In the bracket that climbs a truck's mast, two upright cheeks with their inner faces 422 mm apart must be joined by a part that also holds the tilt cylinder's lugs and two lift chains of 10.3 kN each. Measured from the cylinder's axis on the centre line, the 16 mm lugs stand behind it at 50 mm to each side and pass on 39 kN at rated load; the 73 mm barrel pivots 132 mm behind the joining part's rear face, reaches through it and swings 3° up and down. Stiffening ribs cross the front 70 mm above and below the axis, the chain lugs sit at the back 105 mm below it, a hose chain's pad 190 mm above it, and a valve needs M5 threads 103 mm to the left, at 95 mm below and 65 mm above. Sixty a year.

Lugs, ribs and pad all need a flat face to be welded to, so the part is a plate: S355, 20 mm thick, laser-cut to 422 × 395 mm. It fills the space between the cheeks and is welded to them along its full height, which keeps the mast rollers on both sides square to each other. It reaches from just below the chain lugs to above the hose chain's pad.

The barrel passes through a window of 84 × 96 mm. At 3° it still has 3.5 mm above or below and 5.5 mm at each side. The window's edges are in line with the inner faces of the lugs, so the lugs stand on full plate right beside it, and the ribs close above and below it lead the thrust out to the cheeks. Corners of 10 mm keep the window from starting cracks.

The valve's two M5 threads are blind, 9 mm deep.

CAD program (build123d, mm):

```python
"""Bracket plate.

Drawn in the truck's place: origin on the floor under the middle of the load axle, +x to the left, +y to the back, z up.
The tilt cylinder's axis crosses the plate at x = 0, z = 975; the rear face, which takes the lugs, the pad and the valve, lies at y = 735.
Of the units listed below, only the tilt valve sits on this plate.
"""

from collections import namedtuple
from build123d import *

LEFT, BACK, UP = Vector(1, 0, 0), Vector(0, 1, 0), Vector(0, 0, 1)
RIGHT, FORE, DOWN = -LEFT, -BACK, -UP
SIDES = (1, -1)
CUT = Mode.SUBTRACT
STANDING = (Align.CENTER, Align.CENTER, Align.MIN)
PITCH = {3: 0.5, 4: 0.7, 5: 0.8, 6: 1, 8: 1.25, 10: 1.5, 12: 1.75, 16: 2, 24: 1.5}
PASS = {3: 3.4, 4: 4.5, 5: 5.5, 6: 6.6, 8: 9, 10: 11, 12: 13.5, 16: 17.5}
SOCKET_HOLE = 24
HALF = 550
CLEAR = 75
TIP = -174
BULKHEAD = 1282
BAY = 1298
REAR = 1835
LEG_IN = 357
LEG_WEB = 20
RAIL_H = 50
RAIL_WALL = 15
WEB_IN = LEG_IN + RAIL_H
WEB_OUT = WEB_IN + LEG_WEB
GUARD_ROWS = (135, 175, 215, 255, 295)
ARM_H = 60
ARM_TIP = -90
ARM_END_T = 6
ARM_Z = CLEAR + ARM_H / 2
DECK_TOP = 1300
STEP = 276
FLOOR_T = 6
HOUSING_OUT = 775
HOUSING_Y0 = 1385
HOUSING_Y1 = 1660
HOUSING_TOP = 480
HOUSING_Y = (HOUSING_Y0 + HOUSING_Y1) / 2
LOW_SCANNER_Z = 185  # rear and flank scanners, the latter inside the housings, see the 200 mm test piece of ISO 3691-4
HATCH_T = 8
MAST_HALF = 335
INNER_HALF = MAST_HALF - RAIL_H - 2
FORK_Z = 720
WEB_GAP = 37
CROSS_Y = 922
CROSS_T = 25
CROSS_BACK = CROSS_Y + CROSS_T
LUG_T = 16
LUG_X = 50
TIE_Y = 955
MID_TIE_Z = 1540
MID_TIE_H = 100
LEDGE_Z = 1730
LEDGE_T = 5
BRACKET_T = 20
BRACKET_Y = 715
BRACKET_LOW = 850
BRACKET_TOP = 1245
BRACKET_OUT = INNER_HALF - RAIL_WALL - WEB_GAP
BRACKET_IN = BRACKET_OUT - BRACKET_T
BRACKET_BACK = BRACKET_Y + BRACKET_T
TILT_Z = 975
FORK_FACE = 454
FORK_T = 40
FORKS = (210, 630)
CARRIER_Y = FORK_FACE + FORK_T
REST_Y = FORK_FACE - 2
ROOF = 2290
ROOF_T = 6
CEILING = ROOF - ROOF_T
PILLAR_X, PILLAR_Y, PILLAR_W, PILLAR_D, PILLAR_LEAN, SHOE_T = 515, 1420, 50, 120, 3, 12
PILLAR_Z = DECK_TOP + SHOE_T
PERCH_X = 490
PERCH_Y = 1745
PERCH_Z = 2390
CABINET_X = -345
CABINET_Y = 1292
CABINET_T = 3
Cover = namedtuple("Cover", "x y z w d h corner posts")
DASH = Cover(90, 1364, DECK_TOP, 630, 146, 63, 40, [(-100, 0), (250, 0)])
RADOME = Cover(275, 1480, ROOF, 530, 470, 63, 60, [(-170, -60), (170, 90)])
WHEEL_AT = (230, 1640)
HEAT_T = 10
PLUS_Z = 1085
FUSE_X = 45
FUSE_Z = (1145, 1210)
INVERTERS = (225, 425)


def at(origin, z=UP, x=None):
    """A place with its z along z; on a wall its y points up."""
    z = Vector(z)
    return Location(Plane(origin, x_dir=x or (LEFT if abs(z.Z) > 0.9 else UP.cross(z)), z_dir=z))


def point(place, *local):
    return (place * Pos(*local)).position


def heading(place, local=UP):
    return point(place, *local) - place.position


def shape(*corners):
    """A face through corners; a third number rounds that corner."""
    with BuildSketch() as face:
        Polygon(*[c[:2] for c in corners], align=None)
        for x, y, radius in (c for c in corners if len(c) == 3 and c[2]):
            fillet(face.vertices().sort_by_distance((x, y, 0))[0], radius)
    return face.sketch


def rect(x0, x1, y0, y1, r=0, mode=Mode.ADD):
    add(shape((x0, y0, r), (x1, y0, r), (x1, y1, r), (x0, y1, r)), mode=mode)


def boss(d, length, points, along=UP, mode=Mode.ADD):
    with Locations(*[at(Vector(p), along) for p in points]):
        Cylinder(d / 2, length, align=STANDING, mode=mode)


def bore(d, length, points, along=UP):
    boss(d, length, points, along, CUT)


def drilled(d, depth, points, along):
    """Blind holes that end in the drill's point."""
    bore(d, depth, points, along)
    with Locations(*[at(Vector(p) + along * depth, along) for p in points]):
        Cone(d / 2, 0, 0.3 * d, align=STANDING, mode=CUT)


def tapped(d, depth, points, along):
    """Blind threads, drilled three pitches deeper."""
    drilled(round(d - PITCH[d], 1), depth + 3 * PITCH[d], points, along)
    bore(d, depth, points, along)


Unit = namedtuple("Unit", "w h d sockets screw corner", defaults=[5, None])
EAR = 15
BEHIND = {"plug": ((0, 0, 0), DOWN)}
UNITS = {  # width, height, depth, and each socket's place and way out
    "Inverter": Unit(140, 212, 80, {"in": ((45, -106, 30), FORE), "encoder": ((0, -106, 55), FORE), "out": ((-45, -106, 30), FORE)}),
    "Steering controller": Unit(110, 100, 50, {"in": ((40, -50, 25), FORE), "safety": ((0, -50, 35), FORE), "out": ((-40, -50, 25), FORE), "supply": ((-30, 25, 50), UP),
                                               "motor": ((15, 25, 50), UP)}),
    "Contactor": Unit(60, 100, 90, {"coil": ((30, -25, 75), LEFT)}),
    "Fuse box": Unit(100, 60, 50, {"in": ((0, 0, 50), UP), "steering": ((-32, 0, 50), UP), "converter": ((50, 15, 30), LEFT),
                                   "key": ((-50, 15, 30), RIGHT), "precharge": ((-50, -15, 30), RIGHT)}),
    "DC converter": Unit(130, 110, 50, {"in": ((-65, 35, 30), RIGHT), "out": ((40, -55, 25), FORE)}),
    "Branch fuses": Unit(100, 60, 40, {"in": ((50, 10, 22), LEFT), "out": ((25, 0, 40), UP)}),
    "Valve block": Unit(200, 100, 90, {"coils": ((0, 50, 78), BACK), "P": ((-100, 0, 40), RIGHT), "T": ((-100, 35, 72), RIGHT),
                                       **{n: ((x, -50, 60), FORE) for n, x in (("A", -85), ("B", -50), ("feed", 20), ("lift", 50), ("return", 80))}}, 8),
    "Guidance computer": Unit(220, 70, 120, {"main": ((-110, 0, 40), RIGHT), "upper": ((-110, 0, 95), RIGHT)}),
    "Safety controller": Unit(160, 70, 120, {"main": ((-80, -15, 35), RIGHT), "field": ((-80, 15, 55), RIGHT), "upper": ((-80, -15, 95), RIGHT), "flanks": ((-80, 15, 106), RIGHT)}),
    "Laser scanner": Unit(80, 80, 35, BEHIND),
    "Side sensor": Unit(110, 140, 85, {"plug": ((0, -45, 0), DOWN)}),
    "Rear scanner": Unit(80, 50, 95, BEHIND),
    "Flank scanner": Unit(80, 50, 95, {"plug": ((0, 12, 95), UP)}),
    "Tip sensor": Unit(40, 40, 48, {"plug": ((20, 0, 26), LEFT)}),
    "Guide sensor": Unit(110, 90, 30, {"plug": ((0, 20, 0), DOWN)}),
    "Wire encoder": Unit(70, 70, 58, BEHIND),
    "Optical link": Unit(110, 115, 65, BEHIND, corner=40),
    "Mode panel": Unit(320, 100, 55, {"plug": ((-160, -8, 25), RIGHT), "key": ((-160, 14, 25), RIGHT)}),
    "Lamp housing": Unit(80, 50, 45, {"plug": ((0, 25, 25), BACK)}),
    "Display": Unit(330, 90, 135, {"plug": ((-60, -45, 40), FORE)}),
    "Radio": Unit(140, 100, 40, BEHIND),
    "Roof sensor": Unit(46, 45, 70, {"plug": ((0, -22.5, 25), FORE)}),
    "Lever unit": Unit(200, 60, 40, {"plug": ((-60, 0, 0), DOWN)}),
    "Steering sensor": Unit(70, 70, 55, BEHIND),
    "Pedal": Unit(110, 140, 35, {"plug": ((0, -70, 24), FORE)}),
    "Mast hub": Unit(110, 90, 160, {n: ((55, y, z), LEFT) for n, y, z in (("in", 22, 85), ("out", -22, 85), ("encoder", 22, 125), ("camera", -22, 140))}),
    "Mast camera": Unit(44, 44, 12, {"plug": ((0, 16, 250), BACK)}),
    "Lowering valve": Unit(70, 90, 45, {"in": ((35, 25, 30), LEFT), "right": ((35, -30, 21), LEFT), "left": ((0, 45, 21), BACK)}),
    "Tilt valve": Unit(130, 76, 62, {**{n: ((65, y, z), LEFT) for n, y, z in (("feed", -24, 50), ("return", 0, 50), ("in", 24, 50), ("P", -24, 22), ("T", 0, 22), ("out", 24, 22))},
                                     "A": ((-65, -15, 22), RIGHT), "B": ((-65, -15, 50), RIGHT), "stroke": ((-65, 18, 50), RIGHT)}),
    "Selector valve": Unit(200, 66, 70, {"P": ((-30, 0, 70), UP), "T": ((-80, 0, 70), UP), "in": ((-55, 0, 70), UP),
                                         **{f"{n}{k}": ((-s * 100, y, z), RIGHT * s) for k, s in enumerate(SIDES, 1) for n, y, z in (("A", 20, 42), ("B", 20, 60), ("S", 20, 24), ("sensors", -20, 45))},
                                         "A3": ((100, 1, 42), LEFT), "B3": ((100, 1, 60), LEFT), "S3": ((100, 1, 24), LEFT)}),
    "Sensor splitter": Unit(90, 60, 28, {"tip1": ((45, -18, 17), LEFT), "tip-1": ((-45, -18, 17), RIGHT), "top1": ((25, 30, 17), BACK), "top-1": ((-25, 30, 17), BACK),
                                         "pallet": ((0, -30, 17), FORE)}),
    "Pallet switch": Unit(50, 34, 30, {"plug": ((25, 0, 19), LEFT)}),
}
PILLARS = [Pos(s * PILLAR_X, PILLAR_Y, PILLAR_Z) * Rot(PILLAR_LEAN, 0, 0) for s in SIDES]
PAIR = sum(FORKS) / 2
TIP_SENSOR_Y, PALLET_X, PALLET_Z = TIP + 24, 522, FORK_Z + 12  # the pallet switch faces a pallet's top deck
SEATS = {  # copy: its body and its place
    **{f"Inverter-{k}": ("chassis", at((x, BAY + HEAT_T, 1000), BACK)) for k, x in enumerate(INVERTERS, 1)},
    "Steering controller-1": ("chassis", at((40, BAY, 940), BACK)),
    "Contactor-1": ("chassis", at((FUSE_X, BAY, (PLUS_Z + FUSE_Z[0]) / 2), BACK)),
    "Fuse box-1": ("chassis", at((260, BAY, 1200), BACK)),
    "DC converter-1": ("chassis", at((-240, BAY, 1160), BACK)),
    "Branch fuses-1": ("chassis", at((-145, BAY, 985), BACK)),
    "Valve block-1": ("chassis", at((-230, BAY, 570), BACK)),
    "Guidance computer-1": ("chassis", at((CABINET_X + 42, CABINET_Y + CABINET_T, 1650), BACK, UP)),
    "Safety controller-1": ("chassis", at((CABINET_X - 42, CABINET_Y + CABINET_T, 1620), BACK, UP)),
    **{f"Laser scanner-{k}": ("chassis", at((s * 715, HOUSING_Y, HOUSING_TOP), UP, BACK)) for k, s in enumerate(SIDES, 1)},
    **{f"Side sensor-{k}": ("chassis", at((s * HOUSING_OUT, HOUSING_Y, 405), LEFT * s)) for k, s in enumerate(SIDES, 1)},
    "Rear scanner-1": ("chassis", at((200, REAR + HATCH_T, LOW_SCANNER_Z), BACK)),
    **{f"Flank scanner-{k}": ("chassis", at((s * HALF, HOUSING_Y, LOW_SCANNER_Z), LEFT * s)) for k, s in enumerate(SIDES, 1)},
    **{f"Tip sensor-{k}": ("chassis", at((s * WEB_OUT, TIP_SENSOR_Y, GUARD_ROWS[1]), LEFT * s, UP)) for k, s in enumerate(SIDES, 1)},
    "Guide sensor-1": ("chassis", at((0, ARM_TIP - ARM_END_T, ARM_Z - 20), FORE)),
    "Guide sensor-2": ("chassis", at((0, REAR, ARM_Z - 20), BACK)),
    "Wire encoder-1": ("chassis", at((-20, BULKHEAD, 176), FORE)),
    "Wire encoder-2": ("outer mast", at((0, TIE_Y, MID_TIE_Z + MID_TIE_H / 2), FORE)),
    "Optical link-1": ("chassis", at((HALF, 1590, 1070), LEFT)),
    "Mode panel-1": ("chassis", PILLARS[0] * at((-PILLAR_W / 2, 0, 250), RIGHT, UP)),
    "Lamp housing-1": ("chassis", PILLARS[0] * at((0, -PILLAR_D / 2, 830), FORE, UP)),
    "Display-1": ("chassis", at((290, 1275, CEILING), DOWN)),
    "Radio-1": ("chassis", at((RADOME.x, 1520, ROOF))),
    **{f"Roof sensor-{k}": ("chassis", at((s * PERCH_X, PERCH_Y, PERCH_Z), LEFT * s)) for k, s in enumerate(SIDES, 1)},
    "Lever unit-1": ("chassis", at((170, DASH.y, DECK_TOP))),
    "Steering sensor-1": ("chassis", at((*WHEEL_AT, DECK_TOP))),
    "Pedal-1": ("chassis", at((-160, 1570, STEP + FLOOR_T))),
    "Mast hub-1": ("outer mast", at((397, 895, LEDGE_Z + LEDGE_T), UP, BACK)),
    "Mast camera-1": ("outer mast", at((400, 790, LEDGE_Z + LEDGE_T))),
    "Lowering valve-1": ("outer mast", at((100, CROSS_BACK, 215), BACK)),
    "Tilt valve-1": ("lift bracket", at((103, BRACKET_BACK, 960), BACK, UP)),
    "Selector valve-1": ("shift frame", at((0, REST_Y, 1436), BACK)),
    **{f"Sensor splitter-{k}": (body, at((s * PAIR, CARRIER_Y, 850), FORE)) for k, s, body in ((1, 1, "left forks"), (2, -1, "right forks"))},
    **{f"Pallet switch-{k}": (body, at((s * PALLET_X, CARRIER_Y, PALLET_Z), FORE, RIGHT * s)) for k, s, body in ((1, 1, "left forks"), (2, -1, "right forks"))},
}


def kind_of(copy):
    return copy.rpartition("-")[0]


def ears(unit):
    return [(s * (unit.w / 2 + EAR), y) for s in SIDES for y in ((-0.35 * unit.h, 0.35 * unit.h) if unit.w * unit.h >= 20000 and unit.d >= 80 else (0,))]


def seat_holes(t, *copies, on=Location()):
    """Holes for the screws of units, plain in thin sheet, and for sockets in their backs, in a plate t thick that is placed at on."""
    for copy in copies:
        unit, place = UNITS[kind_of(copy)], on.inverse() * SEATS[copy][1]
        spots, inward = [point(place, x, y, 0) for x, y in ears(unit)], heading(place, DOWN)
        if t >= 3 * unit.screw + 1:
            tapped(unit.screw, 9, spots, inward)
        else:
            bore(unit.screw if t >= unit.screw else PASS[unit.screw], t, spots, inward)
        for spot, out in unit.sockets.values():
            if out == DOWN:
                bore(SOCKET_HOLE, t, [point(place, *spot)], inward)


with BuildPart() as part:
    with BuildSketch(Plane.XZ.offset(-BRACKET_BACK)):
        rect(-BRACKET_IN, BRACKET_IN, BRACKET_LOW, BRACKET_TOP)
        rect(LUG_T / 2 - LUG_X, LUG_X - LUG_T / 2, TILT_Z - 48, TILT_Z + 48, 10, CUT)
    extrude(amount=BRACKET_T)
    seat_holes(BRACKET_T, "Tilt valve-1")

result = part.part
```
